Over a mower's blade disc goes a shield that stops stones and clippings thrown at up to 35 m/s, yet lets standing grass in from the front. It hangs on four bosses of the motor cup, 34.5 mm from the disc's axis at 50 and 140 degrees to each side of the tail direction, with 4.2 mm screws from below. Take the bosses' lower faces as the datum. The blades turn 28.5 below it and sweep 220 across. A hub 40 across passes through the middle, and motor screw heads reach out to a radius of 22.8. With the cutter right up, the tub's floor is 1 mm above the datum. The side guards' ribs slope from 3 below it at a radius of 92 to 9 below at 122. Casters and a wall leave a radius of 126. We make 60,000 a year.

Stones hit from inside, so toughness counts more than stiffness. PP dents where a glass-filled plastic would crack, and wet grass does not stick to it much. The shield is a moulded bell with a 2.5 mm wall.

Its top is flat near the bosses and then falls to about 10 mm below the datum at the edge, under the guards' ribs. The skirt reaches a radius of 119, which leaves about 7 mm to casters and wall, and it stands 6 mm outside the blade tips. It ends 6 mm below the blades, so a flat throw meets plastic. At the front that would press the grass down before it is cut. From 40 mm ahead of the axis the closed edge therefore stands 12 mm above the blades, with a ramp down to the full skirt. Left open, this mouth lets stones out: from 20 mm ahead of the axis the edge is above the blades, and a flat throw forward passes up to 12 mm under it. So a comb of 21 fingers crosses the mouth. They are up to 18 mm long and end level with the skirt's edge, 6 mm below the blades, and the grass comes in through gaps of about 10 mm. The fingers widen at the root, where a hit bends them most, and taper to the tip, so the mould needs no slides. A stone that leaves the blade tips along the tangent meets the comb at about 20 degrees, where a gap leaves it only about 1 mm (10 sin 20° - 2.5 cos 20°). The comb does not stop every stone: one under 10 mm that rebounds and flies squarely outward can still pass through a gap, and a finger gives way more easily than the closed skirt. Before the shield is made, a thrown-object test of the whole mower must show that this is enough. The 52 mm opening in the middle passes the hub and clears the motor's screw heads.

The model, in CadQuery:

```python
"""Shield. The z axis is the disc's axis, and -x points to the mower's nose. Heights count from the floor under the charging dock
in which the mower stands, so the datum, the bosses' lower faces, lies at z = 106.5."""

import math
import cadquery as cq


def polar(r, degrees):
    return r * math.cos(math.radians(degrees)), r * math.sin(math.radians(degrees))


def both(points):
    """Each place and its mirror image across the middle plane."""
    return [(x, s * y) for x, y in points for s in SIDES]


SIDES = (-1, 1)
TRIM_WALL = 2.5
GROUND = 8  # top of the dock plate, on which the mower stands
CLEAR = 4.6
CUT_D = 220
CUT_HEIGHTS = (30, 70)
BLADE_Z = GROUND + CUT_HEIGHTS[1]
SHIELD_SCREWS = both([polar(34.5, 50), polar(34.5, 140)])
SHIELD_TOP = 106.5
SHIELD_MOUTH = [(-130, 90), (-40, 90, 10), (-10, BLADE_Z - 6)]  # the closed skirt stands above the blades where the grass comes in
COMB_FINGERS, COMB_PITCH = 21, 7.5  # they stop stones in the mouth; the pitch, in degrees, leaves gaps of about 10
COMB_FINGER = [(-6, 91), (-3, 88, 4), (-2.6, BLADE_Z - 7), (2.6, BLADE_Z - 7), (3, 88, 4), (6, 91)]  # across and up; the skirt's own edge ends it


def outline(corners, y=0):
    """Lines and arcs round corners (x, z) or (x, z, radius), in the plane at y; the first corner is sharp."""
    points = [cq.Vector(c[0], c[1]) for c in corners]
    wire = cq.Workplane("XZ", origin=(0, y, 0)).moveTo(*corners[0][:2])
    for k in range(1, len(corners)):
        p = points[k]
        if len(corners[k]) > 2:
            r = corners[k][2]
            u = (p - points[k - 1]).normalized()
            v = (points[(k + 1) % len(points)] - p).normalized()
            turn = u.getAngle(v)
            reach = r * math.tan(turn / 2)
            start, end = p - u * reach, p + v * reach
            middle = p + (v - u).normalized() * (r / math.cos(turn / 2) - r)
            wire = wire.lineTo(start.x, start.y).threePointArc((middle.x, middle.y), (end.x, end.y))
        else:
            wire = wire.lineTo(p.x, p.y)
    return wire.close()


def across(corners, y0, y1):
    """A side profile (x, z) run from y0 to y1."""
    return outline(corners, y0).extrude(y0 - y1)


def turned(profile):
    """A profile (r, z) or (r, z, radius) revolved about z."""
    return outline(profile).revolve(360, (0, 0, 0), (0, 1, 0))


def shield_mouth():
    return across([(SHIELD_MOUTH[0][0], 0), *SHIELD_MOUTH, (SHIELD_MOUTH[-1][0], 0)], -140, 140)


rim = CUT_D / 2 + 5
finger = across(COMB_FINGER, rim - 5, rim + 10)
mouth = shield_mouth()
for k in range(COMB_FINGERS):
    angle = 90 + (k - (COMB_FINGERS - 1) / 2) * COMB_PITCH
    mouth = mouth.cut(finger.rotate((0, 0, 0), (0, 0, 1), angle))  # the skirt stays where the fingers are

shield = turned([(26, SHIELD_TOP), (62, SHIELD_TOP, 40), (rim + 2, 96, 10), (rim + 4, BLADE_Z - 6), (rim + 1.5, BLADE_Z - 6), (rim - 0.4, 93.9, 7.5), (61.8, SHIELD_TOP - TRIM_WALL, 37.5), (26, SHIELD_TOP - TRIM_WALL)])
shield = shield.cut(mouth)
shield = (
    shield.copyWorkplane(cq.Workplane("XY", origin=(0, 0, SHIELD_TOP)))
    .pushPoints(SHIELD_SCREWS)
    .hole(CLEAR, TRIM_WALL)
)

result = shield
```
